- The bell joins the propeller, shaft and magnet yoke of a drone's outrunner lift motor.
- Datum: propeller seat on the motor's axis, z up.
- Propeller hub: flat on z = 0, four M6 bolts at x = ±6.5, y = ±24.
- Shaft: 17 mm, pressed in. Its 22 mm head rests on z = 0 and takes the lift.
- Upper bearing: inner ring's top face at z = -23, 22.8 mm across.
- Yoke: steel ring, 149 outside and 143 bore, top face at z = -15. Two 2 mm cross holes, one on each side along x, at y = 0, z = -17.5.
- Room: windings between radius 53 and 65 reach z = -17.5; stator and magnets end at z = -21. The air gap is 0.6 mm.
- Load: 28 N m and 470 N of lift at peak, up to 2,750 rpm.
- From -10 °C to a hot motor, outdoors. The windings need air.
- 16,000 a year.

With a 0.6 mm air gap, the yoke must run true to the shaft. The bell is die-cast in A380, which 16,000 a year repays, and its spigot, nose and bore are turned in one chucking.

The bore is 23 mm long and 0.04 mm tight on the shaft. The nose below it meets the bearing's inner ring. A 5 mm spigot enters the yoke 0.09 mm tight.

Aluminium shrinks more than steel, so cold loosens that fit. Holes for two 2 mm cross pins let the pins carry the torque: 28 N m / 71.5 mm / 2 = 196 N each.

Lift goes from the middle straight into the shaft's head, so the web needs only 3 mm. Eight spokes about 12 mm wide leave windows that let air past the windings. The propeller's threads run through bosses 15 mm deep, joined by a rib.

CAD program (CadQuery, mm):

```python
"""Rotor bell. The origin is on the motor's axis, 69 below the propeller seat; z points up. The finished rotor is balanced to ISO 21940 G 6.3, with compound inside the rim."""

from math import radians, tan
import cadquery as cq


def four(x, y):
    return [(x, -y), (-x, -y), (-x, y), (x, y)]


def lean(height, angle):
    return height * tan(radians(angle))


SHAFT_D = 17
SPIGOT_D = 22
UPPER_BEARING = (35, 10, 22.8)
UPPER_BEARING_Z = 36
NOSE_Z = UPPER_BEARING_Z + UPPER_BEARING[1]
YOKE_D = 149
YOKE_BORE = 143
BELL_Z, BELL_T, BELL_SPIGOT, PROP_Z = 54, 3, 5, 69
BELL_BORE = SHAFT_D - 0.04  # pressed on the shaft
YOKE_PIN_D = 2
YOKE_PIN_DROP = BELL_SPIGOT / 2
PROP_SCREWS = four(6.5, 24)


def bell_spigot():
    r, end = YOKE_BORE / 2 + 0.045, BELL_Z - BELL_SPIGOT  # 0.09 tight in the yoke
    return [(r - 0.5, end), (r, end + 0.5), (r, BELL_Z), (YOKE_D / 2, BELL_Z)]


web = BELL_Z + BELL_T
nose_r = (SPIGOT_D + 1) / 2
hub_r = 28 / 2

# Nose, web, rim and hub in one turned outline
bell = (
    cq.Workplane("XZ")
    .polyline(
        [
            (0, NOSE_Z),
            (nose_r - lean(BELL_Z - NOSE_Z, 3), NOSE_Z),
            (nose_r, BELL_Z),
            (68, BELL_Z),
            (68.5, BELL_Z - BELL_SPIGOT),
            *bell_spigot(),
            (YOKE_D / 2, web),
            (hub_r, web),
            (hub_r - lean(PROP_Z - web, 2), PROP_Z),
            (0, PROP_Z),
        ]
    )
    .close()
    .revolve(360, (0, 0, 0), (0, 1, 0))
)

# Windows between eight spokes
windows = cq.Sketch().circle(63).circle(32, mode="s")
for angle in (0, 45, 90, 135):
    windows = windows.rect(140, 12, angle=angle, mode="s")
windows = windows.reset().vertices().fillet(4)
bell = bell.cut(
    cq.Workplane("XY", origin=(0, 0, BELL_Z)).placeSketch(windows).extrude(BELL_T, taper=5)
)

# Screw bosses and the rib that ties them to the hub
x, y = PROP_SCREWS[3]
pads = (
    cq.Sketch()
    .push([(0, y), (0, -y)])
    .rect(2 * x + 12, 12)
    .reset()
    .vertices()
    .fillet(5.9)
)
bosses = cq.Workplane("XY", origin=(0, 0, web)).placeSketch(pads).extrude(PROP_Z - web, taper=2)
rib = cq.Workplane("XY", origin=(0, 0, web)).rect(4, 2 * y - 8).extrude(PROP_Z - 2 - web, taper=2)
bell = bell.union(bosses).union(rib)

# Shaft bore and propeller screws
bell = (
    bell.faces(">Z")
    .workplane(origin=(0, 0, PROP_Z))
    .hole(BELL_BORE)
    .pushPoints(PROP_SCREWS)
    .hole(6)
)

# Yoke pins
pin = (
    cq.Workplane("YZ", origin=(YOKE_D / 2 - 8, 0, BELL_Z - YOKE_PIN_DROP))
    .circle(YOKE_PIN_D / 2)
    .extrude(8)
)
bell = bell.cut(pin).cut(pin.mirror("YZ"))

result = bell
```
